The middle of a small outdoor quadcopter needs a frame that joins four 5 x 5 mm square arm tubes, a battery tray, a circuit board and a power socket; 30,000 are needed a year. With z = 0 at the tubes' undersides and +y forward, the tubes lie on the diagonals and start 32 mm from the middle; the open-topped tray meets the frame at z = 0.9 with 1.7 x 6 tapping screws at (±22, ±10.5), and a 34 mm wide pack slides into it from the rear, roofed by the frame; the board's grommets, 3 mm in bore, sit at (±19, ±19) between z = 11 and 17 under 1.4 x 5 washer-head screws; and the socket, 10.2 (along y) x 5.2 x 10 mm, opens downward at (28, 0) with its top at z = 7.9. The worst load is 10 N sideways on one arm, 185 mm out and 62 mm below z = 0.

Four sockets, a roof and a board mount in one piece point to a moulding, and the arm load to glass-filled nylon. Each tube is bonded 16 mm deep in a square seat, so its shape carries the twist. At the tube's inner end the side load also bends the frame with 10 x (185 - 32) = 1,530 N mm, which webs and plate carry together.

Two 1.2 mm webs run from each socket to the opposite one and rise to z = 11, where they also meet the board's posts. A 1.2 mm plate ties the arms together and stays flat underneath as the pack's roof; a 20 degree ramp at the rear leads the pack in. The 3 mm posts end at z = 17, so the screws seat on them and the grommets keep a set squeeze. The power socket is bonded 7 mm deep against two ledges, which take the push of the plug, and its leads enter through a side slot. Posts are cored from below to keep the walls even.

The model, in build123d:

```python
"""Centre frame."""

import math
from build123d import *

ARMS = {"front right": (45, 103, 1), "front left": (135, 211, -1), "rear left": (225, 293, 1), "rear right": (315, 17, -1)}
WALL = 1.2  # of the hard mouldings
DRAFT = 1
SLIM_DRAFT = 0.6  # on long tubes and ribs
LEAD_IN = 0.3
BOSS_D = 4
BOOM = 5
BOOM_FROM = 32
BOOM_GRIP = 16
GLUE_GAP = 0.02  # a side, at the floor of a seat, where it clocks what is set in; the draft widens it toward the mouth
SOCKET_W = BOOM + 2 * WALL + 0.4
WINDOW_CORNER_R = 1.5
CRADLE_Z = -12
BATTERY_Z, BAY_H = CRADLE_Z + WALL, 11.7  # the pack may swell by a tenth
ROOF_Z = BATTERY_Z + BAY_H
PLATE, PLATE_R = 49, 4
PLATE_TOP = ROOF_Z + WALL
SIDE_WINDOW, END_WINDOW = [(21, -16.5), (21, 16.5), (4.5, 0)], [(11, 19), (-11, 19), (0, 8)]  # the pack's nose is too wide to enter them
RAMP_W, RAMP_FROM, RAMP_L, RAMP_ANGLE = 20, -27, 9, 20  # it leads the pack in under the roof
RAMP_H = RAMP_L * math.tan(math.radians(RAMP_ANGLE))
GUSSET = [(25.5, 8), (43, 3)]  # half the flange that ties a boom's socket to the plate
WEB_Y, WEB_T, WEB_TOP, WEB_KNEE = 2.1, 1.2, 11, 30  # two deep webs run from each socket to the opposite one
FRAME_RIB, FRAME_RIB_TOP = (1, 38), 4.6  # a rib on either side hangs the cradle's bosses from the webs
POST_D, POST_SEAT_D, POST_CORE_D, POST_PILOT_D, POST_PILOT_L = 3, 4.8, 2.4, 1.2, 7.5
FRAME_PILOT_D, FRAME_BOSS_TOP = 1.45, 6.8  # glass-filled nylon takes wider pilot holes
CRADLE_SCREWS = [(sx * 22, sy * 10.5) for sx in (1, -1) for sy in (1, -1)]
POWER_X = 28
POWER_GRIP = 7
POWER_LEDGE = 1
POWER_SLOT = 2.2
POWER_TOP = ROOF_Z + POWER_GRIP
BOARD_T = 0.8
BOARD_PITCH = 38
BOARD_HOLES = [(sx * BOARD_PITCH / 2, sy * BOARD_PITCH / 2) for sx in (1, -1) for sy in (1, -1)]
DAMPER_H = 2.9
DAMPER_SQUEEZE = 0.3
BOARD_Z = WEB_TOP + DAMPER_H - DAMPER_SQUEEZE
BOARD_TOP = BOARD_Z + BOARD_T
POST_TOP = BOARD_TOP + DAMPER_H - DAMPER_SQUEEZE
POWER_PLUG = (10.2, 5.2, 10, 0.6, 6, 5)  # XT30


def level(z, way=1):
    """A sketch plane at height z that faces up (1) or down (-1)."""
    return Plane((0, 0, z), x_dir=(1, 0, 0), z_dir=(0, 0, way))


def lean(height, angle=DRAFT):
    return abs(height) * math.tan(math.radians(angle))


ON_BASE = (Align.CENTER, Align.CENTER, Align.MIN)


def post(d, z0, z1, at=((0, 0),), draft=DRAFT, mode=Mode.ADD):
    """Round bosses or core pins that are d across at z0 and taper toward z1."""
    low, high = (d / 2, d / 2 - lean(z1 - z0, draft))[:: 1 if z1 > z0 else -1]
    with Locations(*[(x, y, min(z0, z1)) for x, y in at]):
        if draft:
            Cone(low, high, abs(z1 - z0), align=ON_BASE, mode=mode)
        else:
            Cylinder(d / 2, abs(z1 - z0), align=ON_BASE, mode=mode)


def bore(d, z0, z1, at=((0, 0),), draft=0):
    post(d, z0, z1, at, draft, Mode.SUBTRACT)


def block(size, z0, z1, at=((0, 0),), draft=0, mode=Mode.ADD):
    """Rectangular pads or pockets that have this size at z0 and taper toward z1."""
    way = 1 if z1 > z0 else -1
    with BuildSketch(level(z0, way), mode=Mode.PRIVATE) as plan:
        with Locations(*[(x, y * way) for x, y in at]):
            Rectangle(*size)
    extrude(plan.sketch, amount=abs(z1 - z0), taper=draft, mode=mode)


def pocket(size, z0, z1, at=((0, 0),), draft=0):
    block(size, z0, z1, at, draft, Mode.SUBTRACT)


def four_arms(arm):
    with BuildPart() as cross:
        with PolarLocations(0, len(ARMS), 45):
            add(arm)
    return cross.part


def boom_seat(mouth, way):
    """The square seat for a boom, with a lead-in: its mouth is at x = mouth, and it runs toward way."""
    face = Plane((mouth, 0, BOOM / 2), x_dir=(0, 1, 0), z_dir=(way, 0, 0))
    width = BOOM + 2 * (GLUE_GAP + lean(BOOM_GRIP, SLIM_DRAFT))
    with BuildPart() as seat:
        with BuildSketch(face):
            Rectangle(width, width)
        extrude(amount=BOOM_GRIP, taper=SLIM_DRAFT)
        with BuildSketch(face):
            Rectangle(width + LEAD_IN, width + LEAD_IN)
        extrude(amount=2 * LEAD_IN, taper=25)
    return seat.part


def frame_arm():
    """One arm of the centre frame, along x: two webs on the plate, a gusset, and the socket for a boom."""
    start, mouth, top = BOOM_FROM - WALL, BOOM_FROM + BOOM_GRIP, BOOM + WALL + GLUE_GAP
    with BuildPart() as arm:
        block((mouth, WEB_T), PLATE_TOP, WEB_TOP, [(mouth / 2 - 1, side * WEB_Y) for side in (1, -1)], SLIM_DRAFT)
        split(bisect_by=Plane((WEB_KNEE, 0, WEB_TOP), z_dir=(top - WEB_TOP, 0, WEB_KNEE - mouth)))
        with BuildSketch(level(ROOF_Z)):
            Polygon(*[(x, -y) for x, y in GUSSET], *GUSSET[::-1], align=None)
        extrude(amount=WALL)
        for end in (top, -WALL):
            block((mouth - start, SOCKET_W), PLATE_TOP, end, [((start + mouth) / 2, 0)], SLIM_DRAFT)
    return arm.part


def frame_plate():
    """The square plate that ties the arms together."""
    with BuildSketch() as plate:
        RectangleRounded(PLATE, PLATE, PLATE_R)
        for outline in (SIDE_WINDOW, END_WINDOW):
            with BuildSketch(mode=Mode.PRIVATE) as window:
                Polygon(*outline, align=None)
                fillet(window.vertices(), WINDOW_CORNER_R)
            with PolarLocations(0, 2):
                add(window.sketch, mode=Mode.SUBTRACT)
    return plate.sketch


def power_room():
    """The pocket for the supply's socket, open downward, with its lead-in."""
    size = [v + 2 * (GLUE_GAP + lean(POWER_GRIP, SLIM_DRAFT)) for v in POWER_PLUG[1::-1]]
    with BuildPart() as room:
        block(size, ROOF_Z, POWER_TOP, [(POWER_X, 0)], SLIM_DRAFT)
        block([v + 2 * LEAD_IN for v in size], ROOF_Z, ROOF_Z + 2 * LEAD_IN, [(POWER_X, 0)], 35)
    return room.part


def power_holder():
    """The walls round that pocket, tied to the plate's side and to its rib."""
    width, length = (v + 2 * WALL + 0.2 for v in POWER_PLUG[1::-1])
    rib, top = CRADLE_SCREWS[0][0], POWER_TOP + WALL
    with BuildPart() as holder:
        block((width, length), ROOF_Z, PLATE_TOP, [(POWER_X, 0)])
        block((width, length), PLATE_TOP, top, [(POWER_X, 0)], SLIM_DRAFT)
        block((POWER_X - rib, WALL), PLATE_TOP, FRAME_RIB_TOP, [((POWER_X + rib) / 2, side * (length - WALL) / 2) for side in (1, -1)], SLIM_DRAFT)
        add(power_room(), mode=Mode.SUBTRACT)
        pocket((POWER_PLUG[1], POWER_PLUG[0] - 2 * POWER_LEDGE), POWER_TOP, top, [(POWER_X, 0)], -SLIM_DRAFT)
        pocket((width, POWER_SLOT), ROOF_Z, top, [(POWER_X + width / 2, 0)], -SLIM_DRAFT)
    return holder.part


with BuildPart() as frame:
    with BuildSketch(level(ROOF_Z)):
        add(frame_plate())
    extrude(amount=WALL)
    with BuildSketch(Plane.YZ):  # ramp
        under = [(1 - PLATE / 2, ROOF_Z), (RAMP_FROM, ROOF_Z), (RAMP_FROM - RAMP_L, ROOF_Z + RAMP_H)]
        Polygon(*under, *[(y, z + WALL) for y, z in under[::-1]], align=None)
    extrude(amount=RAMP_W / 2, both=True)
    add(four_arms(frame_arm()))
    add(four_arms(boom_seat(BOOM_FROM + BOOM_GRIP, -1)), mode=Mode.SUBTRACT)
    block(FRAME_RIB, PLATE_TOP, FRAME_RIB_TOP, [(side * CRADLE_SCREWS[0][0], 0) for side in (1, -1)], SLIM_DRAFT)
    add(power_holder())
    post(BOSS_D, ROOF_Z, FRAME_BOSS_TOP, CRADLE_SCREWS)
    post(POST_SEAT_D + 2 * lean(WEB_TOP - PLATE_TOP, SLIM_DRAFT), PLATE_TOP, WEB_TOP, BOARD_HOLES, SLIM_DRAFT)
    post(POST_D, WEB_TOP, POST_TOP, BOARD_HOLES, 0)
    bore(FRAME_PILOT_D, ROOF_Z, FRAME_BOSS_TOP, CRADLE_SCREWS)
    bore(POST_PILOT_D, POST_TOP, POST_TOP - POST_PILOT_L, BOARD_HOLES)
    bore(POST_CORE_D, ROOF_Z, POST_TOP - POST_PILOT_L, BOARD_HOLES, SLIM_DRAFT)

result = frame.part
```
